Pan and tilt of a water monitor each need a gear wheel, 300 a year in all. The same wheel must serve both.

- Worm: hardened stainless, one start, module 1.5, pitch diameter 18, outside 21, pressure angle 20°, axis 54.2 mm from the wheel's and 6 mm out from the seat. Ratio 60:1.
- Torque at the wheel: 24 N m rated, 48 peak.
- Seat: the end face of an 84 mm housing, with four M4 threads on a 74 circle. In its 65 mm bore a bearing's outer ring lies 1.9 to 2 mm deep, and the wheel must keep it in.
- A 55 mm shaft passes through the middle.
- End stops: the wheel carries two M6 screws with 10 mm heads, which meet a 12 mm post on radius 37 after 37° each way. At mid-travel the post stands 10° clockwise of one M4 hole, seen from the post's side. The post's end is 15 mm from the seat.
- Greased, open to splashes.

Against a hardened steel worm the wheel should be the softer partner, so I use phosphor bronze. It runs well in grease and stands splashes.

Sixty teeth of module 1.5 make it 93.3 mm across. The face is 12 mm wide, which stays 3 mm under the stop post's end. The post passes over one of the M4 screws, so these need button heads, 2.2 mm high; a 4 mm cap head would strike it. At rated torque a tooth carries 24 / 0.0452 = 531 N. Hobbing cuts the teeth right across the face, slanted by the worm's lead angle of 4.8°. Shaving with a serrated copy of the worm then hollows the flanks by 0.2 mm, so contact becomes a line, not a point.

A 1.9 mm spigot of 64.98 centres the wheel in the housing's bore and retains the outer ring. The 60 mm bore clears the shaft.

The M6 threads lie 54.1° either side of mid-travel: 37° plus the angle taken by half post and half head. At peak torque they meet the post with 48 / 0.037 = 1.3 kN. 3.3 mm of bronze remains between each thread and the tooth roots.

The model, in CadQuery:

```python
"""Worm wheel."""

from math import asin, atan, atan2, cos, degrees, hypot, pi, radians, sin, tan
import cadquery as cq

SIDES = (1, -1)  # the two flanks of a gap, and the two stop screws
CLEAR = {3: 3.4, 4: 4.5, 5: 5.5, 6: 6.6, 8: 9}
SLIP = 0.02  # the spigot is this much under the nominal 65 of the housing's bore
PAN_END = 35
OVERRUN = 2
CAP_PCD = 74
SWIVEL_SEAT = 65
WHEEL_SPIGOT = 1.9
MODULE, WHEEL_TEETH, WHEEL_FACE, PRESSURE_ANGLE, BACKLASH, FLANK_PLAY, SHAVED = 1.5, 60, 12, 20, 0.06, 0.08, 0.2
WORM_PITCH_D = 18
WORM_CENTRES = 54.2
LEAD_ANGLE = degrees(atan(MODULE / WORM_PITCH_D))
WORM_LEAD = pi * MODULE / cos(radians(LEAD_ANGLE))
WHEEL_PITCH_R = MODULE * WHEEL_TEETH / 2 / cos(radians(LEAD_ANGLE))
WORM_D, WORM_ROOT_D = WORM_PITCH_D + 2 * MODULE, WORM_PITCH_D - 2.5 * MODULE
WORM_ROOT_W = WORM_LEAD / 2 + BACKLASH - 2.5 * MODULE * tan(radians(PRESSURE_ANGLE))
WHEEL_ROOT_R, SHAVER_R = WHEEL_PITCH_R - 1.25 * MODULE, WORM_D / 2 + 0.2
SPIGOT_R, RIM_R, BORE_R = (SWIVEL_SEAT - SLIP) / 2, WHEEL_PITCH_R + MODULE, 60 / 2
EDGE = 0.4  # every corner that a turning tool passes is broken by this much
STOP_R = CAP_PCD / 2
STOP_POST_D = 12
STOP_HEAD = 10
STOP_MID = -10
STOP_HALF = PAN_END + OVERRUN + 2 * degrees(asin((STOP_POST_D + STOP_HEAD) / 4 / STOP_R))
TAP_D = 6
WHEEL_TAPS = [
    (STOP_R * cos(radians(STOP_MID + s * STOP_HALF)), STOP_R * sin(radians(STOP_MID + s * STOP_HALF))) for s in SIDES
]


def flank_point(u, z, side, play):
    """The point of the wheel's flank that the worm, thicker by play, cuts at u from its own axis in the plane z from the wheel's middle. There it is a rack, which cuts where its normal meets the pitch point."""
    r, lean, climb = hypot(u, z), tan(radians(PRESSURE_ANGLE)), WORM_LEAD / 2 / pi
    y = climb * atan2(z, u) + side * ((WORM_LEAD - WORM_ROOT_W) / 2 + play - (r - WORM_ROOT_D / 2) * lean)
    slope = climb * z / r ** 2 + side * lean * u / r
    along = (WHEEL_PITCH_R - WORM_CENTRES + u) / slope
    x, turn = WORM_CENTRES - u, (y - along) / WHEEL_PITCH_R
    return x * cos(turn) - along * sin(turn), x * sin(turn) + along * cos(turn)


def wheel_gap(z, play, root):
    """The section of the gap on +x, from the radius root to beyond the rim."""
    flanks = []
    for side in SIDES:
        deep, shallow = WORM_CENTRES - root, WORM_CENTRES - WHEEL_PITCH_R - 1.25 * MODULE
        for _ in range(8):
            deep += hypot(*flank_point(deep, z, side, play)) - root
        flanks.append([flank_point(u, z, side, play) for u in (deep, (deep + shallow) / 2, shallow)])
    up, down = flanks[0], flanks[1][::-1]
    return (
        cq.Workplane("XY", origin=(0, 0, z))
        .moveTo(*up[0])
        .threePointArc(up[1], up[2])
        .lineTo(*down[0])
        .threePointArc(down[1], down[2])
        .close()
        .val()
    )


def make_gap():
    """The cutter for the gap on +x: hobbed straight through, then shaved to the worm."""
    twist, reach = degrees(tan(radians(LEAD_ANGLE)) / WHEEL_PITCH_R), WHEEL_FACE / 2 + 0.3
    section = wheel_gap(0, FLANK_PLAY - SHAVED, WHEEL_ROOT_R)
    hobbed = cq.Solid.makeLoft(
        [section.moved(cq.Location((0, 0, z), (0, 0, 1), z * twist)) for z in (-reach, 0, reach)]
    )
    shaved = cq.Solid.makeLoft(
        [wheel_gap(z, FLANK_PLAY, WORM_CENTRES - (SHAVER_R ** 2 - z ** 2) ** 0.5) for z in range(-5, 6)]
    )
    return hobbed.fuse(shaved).clean().moved(cq.Location((0, 0, WHEEL_FACE / 2)))


def make_worm_wheel():
    blank = (
        cq.Workplane("XZ")
        .polyline([
            (SPIGOT_R - EDGE, -WHEEL_SPIGOT),
            (SPIGOT_R, -WHEEL_SPIGOT + EDGE),
            (SPIGOT_R, 0),
            (RIM_R - EDGE, 0),
            (RIM_R, EDGE),
            (RIM_R, WHEEL_FACE - EDGE),
            (RIM_R - EDGE, WHEEL_FACE),
            (BORE_R + EDGE, WHEEL_FACE),
            (BORE_R, WHEEL_FACE - EDGE),
            (BORE_R, -WHEEL_SPIGOT + EDGE),
            (BORE_R + EDGE, -WHEEL_SPIGOT),
        ])
        .close()
        .revolve(360, (0, 0, 0), (0, 1, 0))
        .rotate((0, 0, 0), (0, 0, 1), 180 / WHEEL_TEETH)
    )
    gap = make_gap()
    gaps = cq.Workplane("XY").newObject(
        [gap.moved(cq.Location((0, 0, 0), (0, 0, 1), k * 360 / WHEEL_TEETH)) for k in range(WHEEL_TEETH)]
    )
    cap_bolts = cq.Workplane("XY").polarArray(CAP_PCD / 2, 0, 360, 4).circle(CLEAR[4] / 2).extrude(WHEEL_FACE)
    taps = cq.Workplane("XY").pushPoints(WHEEL_TAPS).circle(TAP_D / 2).extrude(WHEEL_FACE)
    return blank.cut(gaps).cut(cap_bolts).cut(taps)


result = make_worm_wheel()
```
